Please design the end joint of a robot hand's middle finger, 2,000 a year. Datum: its hinge axis, with y toward the pad side and z toward the fingertip.

It turns about 80° on a 3 mm pin in a fork 8.3 mm wide, whose cheeks have a radius of 4.3 mm round the hinge. The finger is 13 mm wide, and the tip may reach z 35.

A link 2 mm thick, with an end radius of 1.9, comes up from the knuckle in the middle of the fork. It pulls on a 2 mm pin at y 5.5, z 3.7 with up to 42 N. A spring hook of 0.5 mm wire pulls with up to 13 N, also from the knuckle, on a 1.5 mm pin at y -2.05, z -2.72.

A silicone pad is moulded on afterwards. It stands up to 7.6 mm on the pad side of the hinge and takes 7.5 N at z 18, pressed toward the back. Expect drops from 1 m and -10 to 45 °C.

Hinge, link seat, fingernail and pad carrier fit in one moulding. PA6 with 30 % glass is stiff enough for small pin seats, and the pivot and link holes are reamed after moulding so that play stays small.

A tongue about 7.9 mm wide fills the fork with some 0.2 mm free on each side. In front of it a 5.5 mm lug is slotted for the link. Its two cheeks are about 1.6 mm thick, so the link's pin presses with 42 N / (2 x 1.6 x 2 mm²) = 7 MPa.

The back is a crowned plate that reaches z 30.6 and backs the pad along its whole length. The rim stays 0.35 mm clear of the fork's cheeks.

The pad sits on a face slanted by 16° and round a tapered central rib. The rib keys the silicone against sideways pull and adds bonding area. Slots and faces are drafted along that same slant, the direction in which the tip leaves its mould.

The model, in CadQuery:

```python
"""Long fingertip."""

import math
import cadquery as cq

DRAFT = math.tan(math.radians(0.6))
FINGER_W = 13
TIP_LEAN = 25
CHEEK_R = 4.3
POST_SLOT = 2.2
PIVOT_D = 3
SPRING_SLIT = (1.2, 3.35)
SPRING_PIN_R = 3.4
SPRING_PIN_ANGLE = 233
SPRING_PIN_D = 1.5
LINK_PIN = (5.5, 3.7)
LINK_PIN_D = 2
PAD_SLANT, PAD_BASE, PAD_CORNER, RIM_SUNK, HEEL_WALL, HEEL_EDGE = 16, 8.1, 1.5, 0.2, 0.8, 0.5
LENGTH, NAIL, ROOT, PULP = 30.6, -7.7, 0.8, 6.9
HEEL, TONGUE, LUG = 5.9, 7.9, 5.5


def polar(r, angle, about=(0, 0)):
    return about[0] + r * math.cos(math.radians(angle)), about[1] + r * math.sin(math.radians(angle))


SPRING_PIN = polar(SPRING_PIN_R, SPRING_PIN_ANGLE)


def side(x):
    """A workplane in (y, z) at x; it extrudes toward +x."""
    return cq.Workplane("YZ", origin=(x, 0, 0))


def plan(z):
    """A workplane in (x, y) at z; it extrudes toward +z."""
    return cq.Workplane("XY", origin=(0, 0, z))


def strung(work, runs):
    """A closed wire through runs of one point (a corner) or three (an arc)."""
    for i, run in enumerate(runs):
        points = [cq.Vector(p) for p in run]
        start = points[0]
        work = work.lineTo(start.x, start.y) if i else work.moveTo(start.x, start.y)
        if len(points) == 3:
            work = work.threePointArc(points[1], points[2])
    return work.close()


def outline(work, *corners):
    """A closed wire through corners (u, v); a third number rounds that corner."""
    runs = []
    for before, corner, after in zip((corners[-1], *corners), corners, (*corners[1:], corners[0])):
        p = cq.Vector(*corner[:2])
        if len(corner) == 2:
            runs.append((p,))
            continue
        r = corner[2]
        a, b = (cq.Vector(*before[:2]) - p).normalized(), (cq.Vector(*after[:2]) - p).normalized()
        half = math.acos(max(-1, min(1, a.dot(b)))) / 2
        runs.append((p + a * (r / math.tan(half)), p + (a + b).normalized() * (r / math.sin(half) - r), p + b * (r / math.tan(half))))
    return strung(work, runs)


def belt(work, *wheels):
    """A wire like a belt laid anticlockwise round wheels (u, v, r); a negative r bends it inward, none makes a corner."""
    wheels = [(w[:2], w[2] if len(w) > 2 else 0) for w in wheels]
    ways = [
        math.degrees(math.atan2(q[1] - p[1], q[0] - p[0]) - math.asin((s - r) / math.dist(p, q))) - 90
        for (p, r), (q, s) in zip(wheels, wheels[1:] + wheels[:1])
    ]
    runs = []
    for (p, r), come, go in zip(wheels, ways[-1:] + ways, ways):
        sweep = (go - come) % 360 if r > 0 else -((come - go) % 360)
        runs.append(tuple(polar(r, come + sweep * k / 2, p) for k in range(3)) if r else (p,))
    return strung(work, runs)


def wedge(half, y0, y1, slope):
    """A plate that is half thick each way at y0, and thickens by slope toward y1."""
    far = half + slope * abs(y1 - y0)
    return plan(-60).polyline([(-half, y0), (half, y0), (far, y1), (-far, y1)]).close().extrude(160)


def arch(half, high, n, lean=0.026, count=14):
    """Points at even steps over half a superellipse, from +half to -half, with draft at its feet."""
    turns = [k * math.pi / 400 for k in range(401)]
    rise = [abs(math.sin(t)) ** (2 / n) if 0 < k < 400 else 0 for k, t in enumerate(turns)]
    fine = [
        cq.Vector((half - lean * high * r) * math.copysign(abs(math.cos(t)) ** (2 / n), math.cos(t)), high * r)
        for t, r in zip(turns, rise)
    ]
    run = [0]
    for a, b in zip(fine, fine[1:]):
        run.append(run[-1] + (b - a).Length)
    points = [fine[0]]
    for k in range(1, count):
        s = run[-1] * k / count
        i = max(j for j in range(400) if run[j] <= s)
        points.append(fine[i] + (fine[i + 1] - fine[i]) * ((s - run[i]) / (run[i + 1] - run[i])))
    points.append(fine[-1])
    return points, [cq.Vector(-lean * high, way * high).normalized() * (run[-1] / count) for way in (1, -1)]


def pad_base(y):
    """Height of the slanted face that a pad stands on."""
    return PAD_BASE + y * math.tan(math.radians(PAD_SLANT))


def nail_top(z):
    """Level of the face that a pad lies on."""
    return NAIL + 2.8 - 1.2 * (z - 6.5) / (LENGTH - 6.5)


def along_pull(solid):
    """From the direction in which a tip leaves its mould to the tip's own."""
    return solid.rotate((0, 0, 0), (1, 0, 0), PAD_SLANT)


half = FINGER_W / 2

# plate with a crowned back
crown = strung(plan(-5), [((-half - 0.5, NAIL + 1), (0, NAIL), (half + 0.5, NAIL + 1)), ((half + 0.5, 0),), ((-half - 0.5, 0),)]).extrude(50)
plate = (
    outline(cq.Workplane("XZ"), (-half, -1), (half, -1), (half - 0.3, LENGTH, 0.7 * half), (0.3 - half, LENGTH, 0.7 * half))
    .extrude(10)
    .intersect(crown)
    .edges(cq.selectors.BoxSelector((-10, -10, 0), (10, -5, 40)))
    .fillet(0.5)
)

# rim
points, ways = arch(half - 0.1, PULP - RIM_SUNK - NAIL - 1.6, 3.4)
rim = (
    cq.Workplane("XY", origin=(0, NAIL + 1.6, -2))
    .spline(points, tangents=ways, parameters=list(range(len(points))), scale=False)
    .close()
    .extrude(16)
    .intersect(
        outline(side(-half), (-12, -3), (10, -3), (10, pad_base(10) + PAD_CORNER), (-12, pad_base(-12) + PAD_CORNER)).extrude(FINGER_W)
    )
)

# tongue, with its heel's edges rounded
tongue_draft = along_pull(wedge(TONGUE / 2 + 0.06, -10, 14, -DRAFT))
r, x = HEEL + 0.02, TONGUE / 2 + 0.06
heel_plane = cq.Plane(origin=(0, 0, 0), xDir=(0, *polar(1, 165)), normal=(0, *polar(1, 75)))
heel_edge = outline(
    cq.Workplane(heel_plane), (r, x, HEEL_EDGE), (r, x - 1), (r + 1, x - 1), (r + 1, x + 1), (r - 1, x + 1), (r - 1, x)
).revolve(130, (0, 0, 0), (0, 1, 0))
tongue_root = (
    outline(side(-half), (NAIL + 1, ROOT), (-4, ROOT + 0.3), (-4, 5), (NAIL + 1.3, 5))
    .extrude(FINGER_W)
    .intersect(tongue_draft)
)
tongue = (
    strung(
        side(-half),
        [tuple(polar(HEEL, a) for a in (160, 220, 270 + PAD_SLANT)), ((3.3, -2),), ((3.1, 7.6),), ((-3, 6.4),), ((1 - HEEL, 5),)],
    )
    .extrude(FINGER_W)
    .intersect(tongue_draft)
    .cut(heel_edge)
    .cut(heel_edge.mirror("YZ"))
    .union(tongue_root)
)

# lug
lug = (
    belt(side(-half), (1, -3.5), (*LINK_PIN, 2.2), (PULP - 2, 8.3), (1, 6.6))
    .extrude(FINGER_W)
    .intersect(along_pull(wedge(LUG / 2 + 0.14, -8, 14, -DRAFT)))
)

# the core that a pad is keyed and bonded on
end, low, high = LENGTH - 4.5, NAIL + 1.5, PULP - 3
tip_rib = (
    outline(
        side(-3),
        (low, pad_base(low) - 0.5),
        (high, pad_base(high) - 0.5),
        (high, 12, 1),
        (high - 2.2, (12 + end) / 2 + 1, 3),
        (low + 2, end),
        (low, end),
    )
    .extrude(6)
    .intersect(wedge(1.7, low - 1, 8, -0.04))
)

# slot for the post
inner = HEEL - HEEL_WALL
mouth = outline(side(-7), (0.3, -inner + 0.3), (0.1, -9), (12, -9), (12, -inner + 0.3)).extrude(14)
tip_slot = along_pull(
    belt(side(-7), (0, 0, inner), (12, -0.4 - inner), (12, 6.1), (2, 5.8))
    .extrude(14)
    .union(mouth)
    .intersect(wedge(POST_SLOT / 2 - 0.08, -8, 14, DRAFT))
)

# a finger's spring passes the heel in a slit
wide, back = SPRING_SLIT
spring_room = along_pull(
    outline(side(-1), (-back, -HEEL - 0.5), (1, -HEEL - 0.5), (1, -3), (-back, -3))
    .extrude(2)
    .intersect(wedge(wide / 2, -back, 1, DRAFT))
)

# tip
clear = CHEEK_R + 0.35
rim_end = polar(clear, 90 + TIP_LEAN)
rim_end = (9, rim_end[1] + (9 - rim_end[0]) * math.tan(math.radians(TIP_LEAN)))
under = [(NAIL - 1, ROOT - 0.2), (NAIL + 1, ROOT), (-clear - 0.9, ROOT + 1), (0, 0, -clear), rim_end]
pad_seat = outline(
    side(-10), (nail_top(6.5), pad_base(nail_top(6.5)), PAD_CORNER), (9, pad_base(9)), (9, 40), (nail_top(40), 40)
).extrude(20)
result = (
    plate.union(rim)
    .intersect(belt(side(-10), *under, (9, 40), (NAIL - 1, 40)).extrude(20))
    .cut(pad_seat)
    .union(tongue)
    .union(lug)
    .union(tip_rib)
    .cut(tip_slot)
    .cut(spring_room)
)

# Cut after moulding: the pivot and the link pin's hole are reamed, the seat of a finger spring's pin is drilled.
for d, at in [(PIVOT_D, (0, 0)), (LINK_PIN_D, LINK_PIN), (SPRING_PIN_D - 0.05, SPRING_PIN)]:
    result = result.cut(side(-half).moveTo(*at).circle(d / 2).extrude(FINGER_W))
```
